When a robot's elbow turns too far, a solid piece on the elbow housing has to run into one of two buffers on the upper arm. Design that piece.

Its seat is a recess in a lug, 5 mm deep and 20.1 wide with round ends, 42.5 between the end centres. The recess lies square to the radius, its middle 94 mm from the joint's axis, and has an M8 thread 20 deep at each end centre. Heights count from the lug's face toward the upper arm.

The buffers are rubber from 25 to 51 mm high, round steel cores that reach from 30 to 46. Each core stands in an aluminium pad, whose face lies 86 mm from the arm's middle line, and bears a steel washer 24 across, whose underside lies 100.5 mm from that line. Counted along the arm from the joint's axis, the rubber begins at 18 mm, the pad at 19, the washer at 24 and the core at 28. Contact comes 96 mm from the axis, nearly along the recess. The upper arm's round end, 81 mm in radius, turns just inside.

The drive can push with 412 N m. Coolant mist reaches the place. 800 per year.

The push is 412 / 0.096 = 4.3 kN, and the piece must pass it to the lug without leaning on its screws. It fills the recess, 62.5 × 20 mm with round ends, so the recess wall takes the thrust. Above the lug it is 16 mm wide, and its inner side stays 5 mm clear of the arm's end.

It is 44 mm high and stands 39 above the lug. That overlaps the buffer's steel core by 9 mm, so the blow ends on steel and not on rubber alone. At the full width of 20 mm it wouldn't: once the rubber is squeezed by about 7 mm, the inner side of the piece would strike the edge of the aluminium pad, just before the washer and 3 mm before the core. So above the lug the inner side is milled back by 2 mm, to 86 mm from the joint's axis. When the round end reaches the core, the piece still leans 2° to the arm, and the pad's edge lies 86 × cos 2° − 19 × sin 2° = 85.3 mm out, so the side passes it by 0.7 mm. The outer side is milled back too, so that the piece can go in either way round. Past the pad it meets the washer, whose rim is only 2 mm thick. The round end strikes the rim at a slant and lifts it with about 2 kN, 5.5 mm from its screw's head. Over 20 mm of width that makes about 830 MPa, so the rim bends away and the blow ends on the core. The washer must be renewed after such a blow.

Two M8 × 60 screws in plain 9 mm holes hold it down. They reach 16 mm into the threads, and their heads stand on top, 3.5 mm behind the piece's tip, where only the rubber touches them. In bending, the weakest section is at the lug's face, 38 mm below the contact, since the round core and washer stand out furthest at that height, and sees about 22 MPa. Deep counterbores, 14 wide, would take the heads and let short screws do, but the wall round each would be only 3 mm thick where it meets the buffer. As an arch of 8.5 mm mean radius it would bend with 0.15 × 4.3 kN × 8.5 mm = 5.5 N m, which over 9 mm of height makes about 410 MPa, and unhardened C45 yields at about 340. With the plain holes the end wall is 5.5 mm thick and sees about 100 MPa. Beside each hole the milled-back sides leave 3.5 mm. There 0.11 × 4.3 kN × 7.25 mm = 3.4 N m and half the push make about 255 MPa over the same 9 mm of height, which C45 still bears.

I use plain C45 bar, unhardened. The outline and the set-back sides are milled and both holes drilled from above, and paint keeps off rust. The underside and the lowest 5 mm are masked and greased instead, since 0.06 mm of paint on each side would fill the 0.1 mm of play in the recess.

CAD program (build123d, mm):

```python
"""Stop dog. It stands on z = 0, the floor of its recess, 5 mm below the lug's face from which the brief counts heights; +z points toward the upper arm."""

import math
from collections import namedtuple
from build123d import *

def polar(radius, *angles):
    return [(radius * math.cos(math.radians(a)), radius * math.sin(math.radians(a))) for a in angles]


def circle_of(count, diameter, start=0.0):
    return polar(diameter / 2, *(start + 360 * k / count for k in range(count)))


def facing(way, x=0.0, y=0.0, z=0.0):
    """The plane through a point that looks along +X, -Y and so on."""
    normal = [float(way[0] + "1") * (way[1] == axis) for axis in "XYZ"]
    return Plane((x, y, z), x_dir=(0, 1, 0) if way[1] == "X" else (1, 0, 0), z_dir=normal)


Holes = namedtuple("Holes", "plane points d depth kind through", defaults=("drill", False))
Slot = namedtuple("Slot", "floor length depth width", defaults=(4,))  # along its floor's x axis; the length lies between its round ends
PITCH = {3: 0.5, 4: 0.7, 5: 0.8, 6: 1.0, 8: 1.25, 10: 1.5, 14: 2.0}
CLEARANCE = {3: 3.4, 4: 4.5, 5: 5.5, 6: 6.6, 8: 9, 10: 11, 14: 15.5}
J3_RANGE = (-85, 75)
OUTLET_PCD = 82
ELBOW_OUTLET = Holes(facing("-Y", 19, -77, 159), circle_of(4, OUTLET_PCD), 4, 12, "tap", True)
ELBOW_LUG_HOLE = Holes(facing("-Y", y=ELBOW_OUTLET.plane.origin.Y), polar(89, 159), 8, 16, "tap")
DOG_WIDTH = 20
DOG_HEIGHT = 44
DOG_SUNK = 5
DOG_SETBACK = 2  # above the lug, both long sides are milled back by this, so that the inner one passes the buffer's pad
DOG_ANGLE = 90 - sum(J3_RANGE) / 2
DOG_SEAT = Slot(Plane(ELBOW_LUG_HOLE.plane.location * Rot(0, 0, DOG_ANGLE - 90) * Pos(0, 94, -DOG_SUNK)), 42.5, DOG_SUNK, DOG_WIDTH + 0.1)
DOG_THREADS = Holes(DOG_SEAT.floor, [(-DOG_SEAT.length / 2, 0), (DOG_SEAT.length / 2, 0)], 8, 20, "tap")


def rounded(corners, at=Plane.XY):
    """A closed outline through corners (x, y, before, after), each rounded over these lengths of its two sides."""
    points = [Vector(c[0], c[1]) for c in corners]
    before, after = [c[2] if len(c) > 2 else 0 for c in corners], [c[-1] if len(c) > 2 else 0 for c in corners]
    sides = []
    for k, start in enumerate(points):
        n = (k + 1) % len(points)
        run = points[n] - start
        share = min(1, 0.96 * run.length / max(after[k] + before[n], 1e-9))
        sides.append((start + run.normalized() * after[k] * share, points[n] - run.normalized() * before[n] * share))
    edges = []
    for k, (start, end) in enumerate(sides):
        if before[k]:
            turn = (points[k] - sides[k - 1][1]).get_angle(start - points[k])
            edges.append(Edge.make_bezier(sides[k - 1][1], points[k], start, weights=[1, math.cos(math.radians(turn / 2)), 1]))
        edges.append(Edge.make_line(start, end))
    return at * Wire(edges)


def turned(profile, at=Plane.XY):
    """A solid of revolution about the plane's normal, through corners (radius, height, rounding)."""
    return at * Solid.revolve(Face(rounded(profile, Plane.XZ)), 360, Axis.Z)


def beside(plane, x, y, lift=0.0):
    return Plane(plane.from_local_coords((x, y, lift)), x_dir=plane.x_dir, z_dir=plane.z_dir)


def spots(holes, lift=0.0):
    """A plane on the axis of each hole."""
    return [beside(holes.plane, x, y, lift) for x, y in holes.points]


def thread_pitch(holes):
    return 1.0 if holes.kind == "fine" else PITCH[holes.d]


def drill(*patterns):
    """Cuts holes from the part that is being built. The drill runs three pitches past a blind thread, and leaves its point in a blind hole."""
    tools = []
    for holes in patterns:
        r, end = holes.d / 2, -holes.depth - 0.5 * holes.through
        profile = [(0, 0.5), (r, 0.5), (r, end), (0, end)]
        if holes.kind in ("tap", "fine") and not holes.through:
            pitch = thread_pitch(holes)
            profile[3:] = [(r - pitch / 2, end), (r - pitch / 2, end - 3 * pitch), (0, end - 3 * pitch - 0.36 * (r - pitch / 2))]
        if holes.kind in ("drill", "ream") and not holes.through:
            profile[3] = (0, end - 0.36 * r)
        tools += [turned(profile, at) for at in spots(holes)]
    add(tools, mode=Mode.SUBTRACT)


DOG_HOLES = Holes(facing("+Z", z=DOG_HEIGHT), DOG_THREADS.points, CLEARANCE[8], DOG_HEIGHT, through=True)

with BuildPart() as dog:
    with BuildSketch():
        SlotCenterToCenter(DOG_SEAT.length, DOG_WIDTH)
    extrude(amount=DOG_HEIGHT)
    with Locations((0, DOG_WIDTH / 2, DOG_SUNK), (0, -DOG_WIDTH / 2, DOG_SUNK)):
        Box(DOG_SEAT.length + DOG_WIDTH, 2 * DOG_SETBACK, DOG_HEIGHT, align=(Align.CENTER, Align.CENTER, Align.MIN), mode=Mode.SUBTRACT)
    drill(DOG_HOLES)

result = dog.part
```
